Each of four cuvettes must stop in a spectrophotometer's beam by feel, and this part gives the sliding carriage those four positions. It is fixed under the carriage, which is 66.4 mm long and stops against walls at its ends, by two M3 pan-head screws 29.6 mm each side of the middle; a sprung 3 mm ball below must locate it at 7.5 and 22.5 mm each side of the middle. The ball presses with 6 to 12 N from a fixed plunger 5 mm across, whose top is 1.9 mm below the carriage, the hand may need no more than 10 N to move on, the carriage can overrun the end positions by 0.3 mm, spills of water or ethanol occur, and the series is 2,000 a year.

Four repeatable stops are wanted, at a hand force below 10 N. The strip is laser-cut from 1.5 mm stainless 420 and hardened, because the ball always runs along the same line. The four notches are cut in one set-up, as their spacing places the cuvettes in the beam.

Each notch is a cone 2.2 mm wide with flanks at 30° to the strip. The plunger gives 6 N with its ball fully out, usually 0.9 mm at this size, and 12 N only with the ball pushed in flush. At the notch's rim the ball still reaches 0.2 mm into the strip, across a gap of 0.4 mm, so it stands 0.6 mm out and presses with about 12 - 6 × 0.6 / 0.9 = 8 N. With 8.5° for friction, it resists there with 8 × tan 38.5° = 6.4 N. It also presses the carriage against its guides, where the same friction adds about 8 × 0.15 = 1.2 N, so the hand needs about 7.6 N, within the limit of 10 N. That total is still to be tested against 10 N. At the same 8 N, flanks at 45° would need 12 N.

The ball touches the cone 0.75 mm from its centre. At 0.3 mm of overrun it touches at 1.05 mm, still inside the 1.1 mm radius, so it draws the carriage back.

The strip is 65.4 mm long, 0.5 mm short of the carriage at each end, and never meets the walls. At 29.6 mm from the middle, the screw heads stay about 1.5 mm clear of the plunger at full travel.

CAD program (OpenSCAD, mm):

```openscad
// Detent strip. Its conical notches are greased; each draws the ball in from 0.6 off centre.

$fn = 96;

SHEET = 1.5;
CELL_PITCH = 15;
CELLS = [for (k = [0:3]) [0, CELL_PITCH * (k - 1.5)]];
CARRIAGE = [50, 66.4, 20];
STRIP_SCREWS = [for (y = [-29.6, 29.6]) [0, y]];
NOTCH_D = 2.2;
NOTCH_FLANK = 30;
NOTCH_DEPTH = NOTCH_D / 2 * tan(NOTCH_FLANK);
EPS = 0.01;

module block(size, height, radius) {
    linear_extrude(height)
        offset(r = radius)
            square([size[0] - 2 * radius, size[1] - 2 * radius], center = true);
}

// The flank runs on below the face by EPS.
module notch() {
    translate([0, 0, -EPS])
        cylinder(h = NOTCH_DEPTH + EPS, r1 = NOTCH_D / 2 + EPS / tan(NOTCH_FLANK), r2 = 0);
}

difference() {
    block([10, CARRIAGE[1] - 1], SHEET, 2);
    for (p = CELLS)
        translate(p) notch();
    for (p = STRIP_SCREWS)
        translate([p[0], p[1], -EPS]) cylinder(h = SHEET + 2 * EPS, r = 1.6);
}
```
